This is the wiping layer of a robot's mop, the part that touches the floor. It is sewn to a fabric backing that a rigid plate holds 2 mm above the floor.

Datum: the middle of the backing's straight front edge. The backing is 276 mm wide. Its rear edge is an arc of 166 mm radius, centred 60.5 mm ahead of the front edge. A notch in the middle of the rear has its bottom 92.5 mm back, is 32 mm wide there and flares outward, each side by 22 mm in 10 mm. All corners, the notch's too, are rounded to 6 mm.

Water drips onto the backing from above and has to spread through to the floor. The robot drags the cloth at 0.3 m/s over hard floors, and the user washes it often. The wiped strip should be at least 240 mm wide. One per robot makes 100,000 a year.

To wipe, the layer must press on the floor over its whole area, but not so hard that it lifts the robot's wheels. Microfibre soaks up water, spreads it and survives washing, so I cut the layer from microfibre sheet with a steel-rule die.

There are 2 mm between backing and floor. I make the pile 2.4 mm thick, so it is squeezed by 0.4 mm everywhere and still touches where the floor dips slightly. Whether that spares the wheels is still open: the pile covers 198 cm², so each kPa that the squeeze takes pushes the robot up with 20 N, and the robot weighs only 3.2 kg, or 31 N. Before the sheet is ordered, a wet sample must go down from 2.4 to 2 mm under no more than 0.3 kPa, which is 6 N over the whole pile; if it takes more, I need a softer sheet.

The outline follows the backing's, set in by 4 mm all round. That leaves a hem for a zigzag seam, which catches only the pile's edge and keeps out of the rest of the wiping face. The pile is still 276 − 8 = 268 mm wide, more than the 240 mm asked for. The rear notch is followed at the same distance, so one width of hem serves the whole edge.

CAD program (CadQuery, mm):

```python
"""Cloth pile. The origin lies 68.5 mm ahead of the middle of the backing's front edge; y runs rearward, and z up from the wiping face."""

import math

import cadquery as cq

CLOTH_X, CLOTH_Y, CLOTH_R, CLOTH_CENTRE, CLOTH_NOTCH, CLOTH_T, CLOTH_HEM = 138, 68.5, 166, (0, 8), (16, 161, 38), 2, 4
PILE_GIVE = 0.4  # the pile is so much thicker than the room under its backing, and so presses on the floor
CORNER_R = 6  # at the cloth's edge, outside the hem

thickness = CLOTH_T + PILE_GIVE

# The notch, widened by the hem all round
flat, y, mouth = CLOTH_NOTCH
run = 2 * (mouth - flat)
x0 = flat + CLOTH_HEM * math.tan(math.atan2(20, run) / 2)
y0 = y - CLOTH_HEM
notch = (
    cq.Workplane("XY")
    .polyline([(-x0, y0), (x0, y0), (x0 + run, y0 + 20), (-x0 - run, y0 + 20)])
    .close()
    .extrude(thickness)
)

disc = cq.Workplane("XY").center(*CLOTH_CENTRE).circle(CLOTH_R - CLOTH_HEM).extrude(thickness)

sheet = (
    cq.Workplane("XY")
    .moveTo(0, (CLOTH_Y + CLOTH_HEM + 200) / 2)
    .rect(2 * (CLOTH_X - CLOTH_HEM), 200 - CLOTH_Y - CLOTH_HEM)
    .extrude(thickness)
    .intersect(disc)
    .cut(notch)
)

# The notch's inner corners are hollow, all others stand out
sheet = (
    sheet.edges("|Z")
    .filter(lambda e: abs(e.Center().x) < flat + CLOTH_HEM)
    .fillet(CORNER_R + CLOTH_HEM)
)
sheet = (
    sheet.edges("|Z")
    .filter(lambda e: abs(e.Center().x) > flat + CLOTH_HEM)
    .fillet(CORNER_R - CLOTH_HEM)
)

result = sheet
```
